The body of a small outdoor robot has two side walls 300 mm apart, and its upper front corner needs a cross-member that ties them, seats the front cover and holds the top of the nose window. Measured back from the nose panel's inner face and up from the window's top edge, window and gasket fill the first 5 mm, with M4 screws 6 mm below the edge, at the middle and 103 mm to each side; the cover's foam seat starts 6.1 mm back and 9.5 mm up and rises rearward at 7°, and the cover's 45° lip runs forward from there, with one central M4 screw 3.9 mm back and 7.3 mm up. Each wall has M4 holes 15 mm back, 5.5 mm below and 4.5 mm above the edge, sensors reach up to 10.5 mm below it, and the 300 N payload may rest on the cover.

One bar can do all three jobs if its section follows its neighbours. I saw it from 6061 flat bar and mill it, since at 100 a year an extrusion die would not pay for so short a piece.

The section is 20 mm deep and about 21 mm high at the back. A 5 mm rebate takes window and gasket and ends 0.5 mm above the window's edge. Above it the front face runs into a 45° bevel for the cover's lip, then the 7° seat for the foam. The underside is 10 mm below the window's edge, just clear of the sensors.

Strength is no issue: 300 N over 300 mm gives 11 N m, or about 10 MPa in the 15 mm left behind the rebate. The threads decide the depth. Those for window and walls are M4, 11.5 mm deep and blind, so no water follows a screw inside; the bevel's is 9.5 mm deep.

The model, in CadQuery:

```python
"""Front header.

x points forward, y to the robot's left and z up, from a datum on the floor midway between the wheels.
The nose panel's inner face is at x = 249.5, and the window's top edge at z = 193.
"""

import math
import cadquery as cq

SIDES = (-1, 1)
PITCH = {3: 0.5, 4: 0.7, 5: 0.8, 6: 1, 10: 1.5}  # ISO metric coarse threads


def inset(outline, depths):
    """The corners of a counter-clockwise outline whose sides have each moved in by their own depth."""
    sides = []
    for a, b, depth in zip(outline, outline[1:] + outline[:1], depths):
        way = (cq.Vector(b) - cq.Vector(a)).normalized()
        sides.append((cq.Vector(a) + cq.Vector(-way.y, way.x) * depth, way))
    meets = [p + u * ((q - p).cross(v).z / u.cross(v).z) for (p, u), (q, v) in zip(sides[-1:] + sides, sides)]
    return [(m.x, m.y) for m in meets]


BODY_W = 320
NOSE_X, TAIL_X, CREASE_X = 252, -244, 20
BELLY_Z, DECK_Z = 91, 234
SLOPE = 7  # the front cover falls toward the nose
BEVEL = 10
NOSE_Z = DECK_Z - (NOSE_X - BEVEL - CREASE_X) * math.tan(math.radians(SLOPE))
SKIN = 2.5
COVER = 2
FOAM_FITTED = 2
HULL = [(TAIL_X, BELLY_Z), (NOSE_X, BELLY_Z), (NOSE_X, NOSE_Z - BEVEL), (NOSE_X - BEVEL, NOSE_Z), (CREASE_X, DECK_Z), (TAIL_X + BEVEL, DECK_Z), (TAIL_X, DECK_Z - BEVEL)]
FRAME = inset(HULL, [SKIN, SKIN, COVER, COVER + FOAM_FITTED, COVER + FOAM_FITTED, COVER, SKIN])
FRAME_TOP = DECK_Z - COVER - FOAM_FITTED
FRONT_X = NOSE_X - SKIN
FRONT_BEVEL = cq.Plane((NOSE_X - BEVEL / 2, 0, NOSE_Z - BEVEL / 2), xDir=(1, 0, -1), normal=(1, 0, 1))
FRONT = cq.Plane((NOSE_X, 0, 0), xDir=(0, 1, 0), normal=(1, 0, 0))  # points on it are (y, z)


def frame_z(x):
    """Height of the frame's top edge."""
    return FRAME_TOP - max(x - FRAME[4][0], 0) * math.tan(math.radians(SLOPE))


def sunk(plane, points, depth=0):
    """Planes at points of a face, so deep under it."""
    return [cq.Plane(plane.toWorldCoords((*p, -depth)), plane.xDir, plane.zDir) for p in points]


WALL = 10
INNER_W = BODY_W - 2 * WALL
THREAD_DEPTH, LONG_THREAD_DEPTH = 9.5, 11.5  # blind M4 threads in walls and bars
HEADER_W = 20
FRONT_HEADER_Z = 183
FRONT_HEADER_X = FRONT_X - HEADER_W
FRONT_HEADER_ENDS = [(FRONT_HEADER_X + 5, FRONT_HEADER_Z + up) for up in (4.5, 14.5)]
WINDOW_SCREW_Y = 103
WINDOW_TOP_SCREWS = [(k * WINDOW_SCREW_Y, 187) for k in (-1, 0, 1)]
WINDOW_H = 77
WINDOW_Z = 154.5
WINDOW_T = 3
WINDOW_BACK = FRONT_X - FOAM_FITTED - WINDOW_T
REBATE_Z = WINDOW_Z + WINDOW_H / 2 + 0.5


def bar_ends(points):
    return [cq.Plane((x, s * INNER_W / 2, z), xDir=(1, 0, 0), normal=(0, s, 0)) for x, z in points for s in SIDES]


def drill_depth(thread, depth):
    return depth + 2 * PITCH[thread]


def tapped(body, seats, thread, depth):
    """Cuts blind threads, with the tap drill's hole beyond them."""
    drill_r = (thread - PITCH[thread]) / 2
    drilled = drill_depth(thread, depth)
    point = drill_r / math.tan(math.radians(59))
    tool = (
        cq.Workplane("XZ")
        .polyline([(0, 0), (thread / 2, 0), (thread / 2, -depth), (drill_r, -depth), (drill_r, -drilled), (0, -drilled - point)])
        .close()
        .revolve(360, (0, 0, 0), (0, 1, 0))
        .val()
    )
    for seat in seats:
        body = body.cut(cq.Workplane(obj=tool.moved(seat.location)))
    return body


header = (
    cq.Workplane("XZ")
    .polyline([
        (FRONT_HEADER_X, FRONT_HEADER_Z),
        (WINDOW_BACK, FRONT_HEADER_Z),
        (WINDOW_BACK, REBATE_Z),
        (FRONT_X, REBATE_Z),
        FRAME[2],
        FRAME[3],
        (FRONT_HEADER_X, frame_z(FRONT_HEADER_X)),
    ])
    .close()
    .extrude(INNER_W / 2, both=True)
)
header = tapped(header, sunk(FRONT, WINDOW_TOP_SCREWS, NOSE_X - WINDOW_BACK) + bar_ends(FRONT_HEADER_ENDS), 4, LONG_THREAD_DEPTH)
header = tapped(header, sunk(FRONT_BEVEL, [(0, 0)], COVER), 4, THREAD_DEPTH)

result = header
```
